A small drone carries its pilot's camera low under its middle, while the nearest fixing points lie further back. This piece bridges the two. The datum is the point above the camera's centre, with y forward.

- Fixing: two M3 standoffs come down from above at x ±18, y −30.7 mm.
- Camera side: a bracket, 24.3 mm wide and 13 mm deep, sits against the underside on M2 screws at x ±5.5, y 0.
- Carried mass: 15 g with the bracket. Hard landings reach five times gravity.
- Headroom above the piece is 13 mm.
- Both pairs of screws must be reachable with hand tools.
- Every gram counts in flight.
- We need 1,500 a year.

The load is tiny: 0.015 kg at five times gravity is 0.74 N. What matters is a flat, stiff seat, so that the picture does not shake. Routed 2 mm G10 laminate gives that without bends or ribs.

The plate tapers from 45 mm across the standoffs to 20 mm at the front edge. Hole centres lie 4.5 mm from the front and rear edges, which leaves 2.9 mm of land behind the M3 holes. The slanting sides pass them closer and leave 2.6 mm.

A window of 19 x 21 mm with 7 mm corners takes out about 1.3 g. Level with its middle, two limbs of about 7.5 mm remain, and the landing load stresses them by 0.74 × 15.3 / 10 = 1.1 MPa. The large radii let an ordinary cutter run round without stopping.

The part in build123d (millimetres):

```python
"""Camera plate. It reaches forward from the two standoffs; the origin lies over the camera."""

from build123d import *

SHEET = 2
M2_CLEAR = 2.2
M3_CLEAR = 3.2
ARM_ANGLES = (45, 135, 225, 315)
ARM_SCREWS = [(43, -9.5), (43, 9.5)]
HANGER = Vector(ARM_SCREWS[0]).rotate(Axis.Z, ARM_ANGLES[0])
FPV_Y = 7
FPV_POST_X = 18
FPV_POST_Y = -HANGER.Y
FPV_PLATE_EDGE, FPV_PLATE_WINDOW = 4.5, (19, 21, 7)
BRACKET_SCREW_X = 5.5


def outline(points, plane=Plane.XY):
    with BuildSketch(plane) as sketch:
        with BuildLine():
            Polyline(*points, close=True)
        make_face()
    return sketch.sketch


back = FPV_POST_Y - FPV_Y
half = [(FPV_POST_X + FPV_PLATE_EDGE, back - FPV_PLATE_EDGE), (FPV_POST_X + FPV_PLATE_EDGE, back), (BRACKET_SCREW_X + FPV_PLATE_EDGE, FPV_PLATE_EDGE)]
with BuildPart() as part:
    with BuildSketch() as sketch:
        add(outline(half + [(-x, y) for x, y in reversed(half)]))
        fillet(sketch.vertices(), 3)
        with Locations((0, back / 2)):
            RectangleRounded(*FPV_PLATE_WINDOW, mode=Mode.SUBTRACT)
        with Locations((0, back)), GridLocations(2 * FPV_POST_X, 0, 2, 1):
            Circle(M3_CLEAR / 2, mode=Mode.SUBTRACT)
        with GridLocations(2 * BRACKET_SCREW_X, 0, 2, 1):
            Circle(M2_CLEAR / 2, mode=Mode.SUBTRACT)
    extrude(amount=SHEET)

result = part.part
```
